In a hoist control's emergency stop, a slider hangs on the knob's post, lags 3 mm behind when the knob is pushed, and is then thrown down by a 5 mm wide trip spring of up to 7.4 N to open a contact, 200,000 times; 30,000 are needed a year. With z = 0 at its upper stop, the 8.6 mm post ends at z = -4.5 and has 3.5 mm wide windows on ±x from z = -2 to 3.2, and 2.5 mm wide ribs on ±y ending at z = 0; the fixed bore round it is 14.3 mm wide down to z = -5.5 and 17.6 mm below z = -7. Two sprung pawls, 5.2 × 3 mm, slide along y at z = -10.5 between radii of 8 and 8.8 mm and turn with the knob, the contact's 7 × 3 mm plunger waits at z = -14.1, and two landing pads at y = ±5 end the travel at z = -18.3 once the stop is in its station. The knob's own stroke is 7 mm.

The slider has to run on the post, guide two pawls and stay hooked to the knob, all within a 14.3 mm bore. Acetal gives it low friction and hooks that can bend, and injection moulding forms it in one piece, pulled along the pawls' tunnel, with a core drawn upward out of the socket. That core is flat on ±x, so that it passes between the hooks' tips, and the mould's halves form the room behind them.

The body is 14 mm across, with a 9 mm socket for the post. The socket's floor lies at z = -7.5, 3 mm below the post's end, which is the lost motion, and the trip spring stands on it. A slot 3.3 mm deep lets the knob's ribs sink in over the same 3 mm.

Two hooks, 1.6 mm thick, reach into the post's windows. To snap in they spread 0.8 mm, a strain of 1.5 × 1.6 × 0.8 / 8.8² = 2.5%. That is possible only before the stop goes into its station, with the knob pressed its full 7 mm, when they are in the wide bore. At rest the narrow bore keeps them shut, and after the 5 mm of travel that the pads allow it still holds their top 0.5 mm.

The tunnel is wider at the top, so a pawl fits one way up only. The flat foot below it meets the plunger and the pads.

CAD program (CadQuery, mm):

```python
"""Latch carrier."""

import math

import cadquery as cq

WIDTH = 78
DRAFT = 0.6
STEM_END = -13.5
LOST_MOTION = 3
FREE_PLAY = 0.2
POST_R = 4.3
POST_END = -4.5
RIB_W = 2.5
LATCH_R = 7
LATCH_FLAT = 3.7
LATCH_FOOT = 2.5
HOOK_X, HOOK_TIP, HOOK_W, HOOK_H = (4.8, 6.4, 6.8), 3.5, 3.2, 2
POCKET_R = 8.8
PAWL_Z = -10.5
PAWL_W = 5.2
PAWL_H = 3
PAWL_SIDE = 83
LATCH_END = STEM_END + FREE_PLAY


def turned(*profile):
    """A solid of revolution about z from (radius, height) corners."""
    return cq.Workplane("XZ").polyline(profile).close().revolve(360, (0, 0, 0), (0, 1, 0))


def drafted(points, draft):
    """A prism both ways from XZ, its counterclockwise section narrowing by the draft angle."""
    inset = POCKET_R * math.tan(math.radians(draft))
    corners = [cq.Vector(x, z) for x, z in points]
    ends = []
    for i, corner in enumerate(corners):
        before = (corner - corners[i - 1]).normalized()
        after = (corners[(i + 1) % len(corners)] - corner).normalized()
        ends.append(corner + (after - before) * (inset / before.cross(after).z))
    return (
        cq.Workplane("XZ")
        .polyline(points).close()
        .workplane(offset=POCKET_R)
        .polyline([(p.x, p.y) for p in ends]).close()
        .loft()
        .mirror("XZ", union=True)
    )


def pawl_section(play=0):  # wider above, so that a pawl goes in one way up only
    top, height = (PAWL_W + play) / 2, PAWL_H + play
    bottom = top - height / math.tan(math.radians(PAWL_SIDE))
    low, high = PAWL_Z - height / 2, PAWL_Z + height / 2
    return [(-bottom, low), (bottom, low), (top, high), (-top, high)]


def latch_socket():
    return turned((0, POST_END - LOST_MOTION), (POST_R + 0.2, POST_END - LOST_MOTION), (POST_R + 0.3, 0), (0, 0))


(inner, outer, back), foot, rib, slot = HOOK_X, LATCH_END + LATCH_FOOT, RIB_W / 2 + 0.35, -LOST_MOTION - 0.3
half = [(back, LATCH_END), (back, foot), (LATCH_FLAT, foot), (LATCH_FLAT, POST_END - LOST_MOTION - 1),
        (HOOK_TIP - 0.3, 0), (rib, 0), (rib, slot)]
carrier = (
    drafted(half + [(-x, z) for x, z in reversed(half)], DRAFT)
    .intersect(cq.Workplane("XY").cylinder(WIDTH, LATCH_R))
    .cut(latch_socket())
    .cut(drafted(pawl_section(0.15), -DRAFT))
)

# hooks: they snap in with the knob fully pressed, before the stop is in its station, and the fixed bore then keeps them shut
hooks = (
    cq.Workplane("XZ")
    .polyline([(inner, foot - 1), (outer, foot - 1), (outer, -HOOK_H - 1), (back, -HOOK_H), (back, 0), (POST_R + 0.2, 0),
               (HOOK_TIP, 0.4 - HOOK_H), (HOOK_TIP, -HOOK_H), (inner, -HOOK_H)])
    .close()
    .extrude(HOOK_W / 2, both=True)
    .mirror("YZ", union=True)
)

result = carrier.union(hooks)
```
